- Insulating sleeve that fills the space between a 35 kV cable and the leg of a connector, with no air left in either joint.
- Datum: lower end of the leg, heights upward.
- Leg: mouth 72 mm across up to 30 mm, then a step to a 58 mm bore. The step must set how far the sleeve goes in.
- Cable: 40 to 42 mm over its insulation. The bare conductor, under 21.5 mm, goes on into a lug whose barrel starts at 170 mm.
- A conductive stress cone, 52 mm outside and 37 mm bore, sits inside from 0 to 74 mm. It must be bonded in; its tail stays bare below 25 mm.
- The live screen in the leg's bore ends at 136 mm; 26 kV to earth.
- Pushed in by hand, greased; damp surroundings.
- 10,000 a year.

Both joints seal by stretch, so the sleeve is insulating EPDM, injected over the stress cone to bond without voids.

It is 59.5 mm across, 1.5 mm over the leg's bore. Its own bore is 37 mm, so even the thinnest cable stretches it by 3 mm. The wall is 11.25 mm, thinning to 3.75 mm over the stress cone.

A collar 69 mm across and 5 mm thick meets the step at 30 mm and sets the depth, with 1.5 mm of room all round in the mouth before the cable stretches it. The mould parts at this collar, which keeps flash off the sealing faces.

The top ends at 170 mm, against the lug. There an 8 mm thick nose with a 22 mm bore closes over the end of the cable's insulation and lets the conductor through. A 3 mm radius on its outer edge leads it into the leg.

The part in build123d (millimetres):

```python
"""Cable adapter."""

from build123d import *

LEG_L = 272
LUG_Z = -102
BORE_D = 58
ADAPTER_GRIP, CABLE_BORE_D, NOSE_BORE_D, NOSE_T, LEAD_IN = 1.5, 37, 22, 8, 3
STOP_D = 69
STOP_T = 5
STRESS_D, STRESS_SEAT, STRESS_L, STRESS_LIP, FLARE_R = 52, 52, 74, 2.5, 40
TAIL_L, JACKET_BORE_D, JACKET_L = 25, 46, 20


def outline(*corners):
    """A sketch in the xz plane through corners (x, z), or (x, z, radius) where they are rounded."""
    with BuildSketch(Plane.XZ) as sketch:
        Polygon(*[corner[:2] for corner in corners], align=None)
        for x, z, radius in (corner for corner in corners if len(corner) == 3):
            fillet(sketch.vertices().sort_by_distance((x, z))[0], radius)
    return sketch.sketch.face()


def make_stress_cone():
    bore, jacket, out = CABLE_BORE_D / 2, JACKET_BORE_D / 2, STRESS_D / 2
    with BuildPart() as cone:
        revolve(outline((bore, TAIL_L, LEAD_IN), (jacket, JACKET_L, 1), (jacket, 0, 2), (out, 0), (out, STRESS_L, 1),
                        (out - STRESS_LIP, STRESS_L, 1), (bore, STRESS_SEAT, FLARE_R)), Axis.Z)
    return cone.part


out, bore, nose, top = (BORE_D + ADAPTER_GRIP) / 2, CABLE_BORE_D / 2, NOSE_BORE_D / 2, LEG_L + LUG_Z
stop, seat = TAIL_L + STOP_T, (TAIL_L + STRESS_SEAT) / 2
with BuildPart() as adapter:
    revolve(outline((STRESS_D / 2, TAIL_L), (STOP_D / 2, TAIL_L, 1), (STOP_D / 2, stop, 1), (out, stop, 1), (out, top, LEAD_IN),
                    (nose, top), (nose, top - NOSE_T), (bore, top - NOSE_T, 2), (bore, seat), (STRESS_D / 2, seat)), Axis.Z)
    add(make_stress_cone(), mode=Mode.SUBTRACT)

result = adapter.part
```
